- Job: close the bottom and both ends of a small field vehicle's hull, and carry its battery drawer.
- Datum: z from the ground, y along the vehicle.
- Side walls: inner faces 421 mm apart. Their lower edges run at z = 81 from y = -570 to 270, then rise at 45° to z = 281 at y = -770 and 470, then go straight up to z = 542. The belly is joined to them all along.
- Drawer guides stand on it, held by M5 screws from below at x = ±150, y = -220 and 0. Drawer and batteries weigh about 37 kg.
- A 5 mm camera cable passes each end at x = 0, z = 470, in a grommet for a 16 mm hole.
- Water must drain at y = -460 and 240.
- Wet soil, stones and splashes.
- 40 a year.

The floor, two slopes and two ends follow one line along the walls, so I make them as one strip. That leaves no cross seam where water collects. It is 4 mm 5052-H32, which bends and welds well and resists wet soil. The laser cuts the outline and holes, and four 45° bends with a 4 mm inner radius do the rest.

The strip is 421 mm wide, to fit between the walls. Its flat floor is 837 mm long, with its underside at z = 85. The wall edges thus stand 4 mm below it and leave a ledge for the weld. The ends stop at about z = 541, just under the walls' top.

Four 5.5 mm holes take the guide screws, and two 6 mm holes drain the floor. A 16 mm hole in each end takes the cable's grommet. The drawer's 363 N reaches the floor through the long guides, so it needs no local stiffening.

The part in build123d (millimetres):

```python
"""Belly. Here z = 0 is the underside of the floor, 85 above the ground; x and y are the vehicle's."""

import math
from collections import namedtuple
from build123d import *

DECK_Z = 760
DECK_THICK = 4
BOX_GROMMET = (5, 16, 5)
TUBE_HEIGHT = 20
PROFILE = 30
BEAM_HEIGHT = 60
TUBE_Z = DECK_Z - DECK_THICK - TUBE_HEIGHT
BEAM_Z = TUBE_Z - 2 * PROFILE - BEAM_HEIGHT
TOP_Z = BEAM_Z - 2 * PROFILE
HULL_FRONT, HULL_REAR, HULL_HALF, HULL_THICK, HULL_FLOOR, HULL_SLOPE = -770, 470, 214.5, 4, 85, 200
GASKET_GAP = 2
PLATE_Z = TOP_Z - HULL_THICK
HULL_TOP = PLATE_Z - GASKET_GAP
AXLE_YS = (-460, 240)
DRAWER_Y = -110
CLEAR = {2.5: 2.9, 3: 3.4, 4: 4.5, 5: 5.5, 6: 6.6, 8: 9}
UP = (0, 0, 1)
Bore = namedtuple("Bore", "at along d depth tap tap_depth sink ream fine", defaults=(0, 0, 0, False, 0))


def chamfered(points):
    """An outline whose corners with a third number are chamfered by that much."""
    out = []
    for before, p, after in zip([points[-1], *points], points, [*points[1:], points[0]]):
        for q in (before, after) if len(p) > 2 else ():
            far = math.hypot(q[0] - p[0], q[1] - p[1])
            out.append((p[0] + (q[0] - p[0]) * p[2] / far, p[1] + (q[1] - p[1]) * p[2] / far))
        out += [] if len(p) > 2 else [p]
    return out


def rounded(points, plane=Plane.XY):
    """A sketch whose corners with a third number have that radius."""
    with BuildSketch(plane) as sketch:
        area = sum(a[0] * b[1] - a[1] * b[0] for a, b in zip(points, [*points[1:], points[0]]))
        Polygon(*[p[:2] for p in (points if area > 0 else points[::-1])], align=None)
        for p in points:
            if len(p) > 2:
                fillet(sketch.vertices().sort_by_distance((p[0], p[1], 0))[0], p[2])
    return sketch.sketch


def turn(points, plane=Plane.XY, mode=Mode.ADD):
    """Revolves an outline of (radius, z) about the plane's z."""
    revolve(rounded(chamfered(points), Plane(plane.origin, plane.x_dir, -plane.y_dir)), Axis(plane.origin, plane.z_dir), mode=mode)


def drill(bores):
    """Drilled, tapped and countersunk holes; threads stand at their major diameter."""
    tools = []
    for b in bores:
        mouth = [(b.sink / 2, 0), (b.d / 2, (b.sink - b.d) / 2)] if b.sink else [(b.tap / 2, 0), (b.tap / 2, b.tap_depth)] if b.tap else [(b.d / 2, 0)]
        core = [] if b.tap_depth == b.depth else [(b.d / 2, b.tap_depth)] * bool(b.tap) + [(b.d / 2, b.depth)]
        with BuildPart(mode=Mode.PRIVATE) as tool:
            turn([(0, 0), *mouth, *core, (0, b.depth + 0.3 * b.d)], Plane(b.at, z_dir=b.along))
        tools.append(tool.part)
    add(tools, mode=Mode.SUBTRACT)


Sheet = namedtuple("Sheet", "thick outline cuts flanges bores", defaults=((), (), ()))


def flange_section(thick, legs):
    """The section of a flange, bent at a radius of one thickness."""
    under, heading, lower, upper = Vector(0, 0), 0, [], []
    normal = lambda a: Vector(0, 1).rotate(Axis.Z, a)
    for angle, length in legs:
        reach = 2 * thick if angle > 0 else -thick
        centre = under + normal(heading) * reach
        for edges, off in ((lower, 0), (upper, thick)):
            arc = [centre - normal(heading + angle * f) * (reach - off) for f in (0, 0.5, 1)]
            edges += [Edge.make_three_point_arc(*arc), Edge.make_line(arc[2], arc[2] + normal(heading + angle - 90) * length)]
        under, heading = lower[-1] @ 1, heading + angle
    return Face(Wire([*lower, Edge.make_line(lower[-1] @ 1, upper[-1] @ 1), *upper[::-1], Edge.make_line((0, thick), (0, 0))]))


def window_corner(size):
    return min(6, 0.4 * min(size))


def rectangle(x0, x1, y0, y1, *radius):
    return [(x, y, *radius) for x, y in ((x0, y0), (x1, y0), (x1, y1), (x0, y1))]


def corners(x, y):
    return [(i * x, j * y) for i in (-1, 1) for j in (-1, 1)]


HULL_INSIDE = HULL_HALF - HULL_THICK
GUIDE_SCREWS = [(x, DRAWER_Y + y) for x, y in corners(150, 110)]
BULKHEAD_HOLE_Z, DRAIN = 470, 6


def belly_sheet():
    """Floor, sloping ends and bulkheads in one strip."""
    t, x = HULL_THICK, HULL_INSIDE
    run, round_ = HULL_SLOPE - 4, 2 * t * math.tan(math.radians(22.5))
    y0, y1 = HULL_FRONT + 2 + run + round_, HULL_REAR - 2 - run - round_
    legs = [(45, run * math.sqrt(2) - 2 * round_), (45, HULL_TOP - 2 * t - 1 - HULL_FLOOR - run - round_)]
    bores = [Bore((0, y, BULKHEAD_HOLE_Z - HULL_FLOOR), (0, k, 0), BOX_GROMMET[1], t + 2) for y, k in ((HULL_FRONT, 1), (HULL_REAR, -1))]
    return Sheet(t, rectangle(-x, x, y0, y1), [*[(*p, CLEAR[5]) for p in GUIDE_SCREWS], *[(0, y, DRAIN) for y in AXLE_YS]], [((-x, y0), (x, y0), legs), ((x, y1), (-x, y1), legs)], bores)


sheet = belly_sheet()

with BuildPart() as part:
    with BuildSketch():
        add(rounded(sheet.outline))
        for x, y, *size in sheet.cuts:
            with Locations((x, y)):
                Circle(size[0] / 2, mode=Mode.SUBTRACT) if len(size) == 1 else RectangleRounded(*size, window_corner(size), mode=Mode.SUBTRACT)
    extrude(amount=sheet.thick)
    for a, b, legs in sheet.flanges:
        run = Vector(b) - Vector(a)
        extrude(Plane(Vector(a), run.cross(Vector(UP)), -run) * flange_section(sheet.thick, legs), run.length, run.normalized())
    if sheet.bores:
        drill(sheet.bores)

result = part.part
```
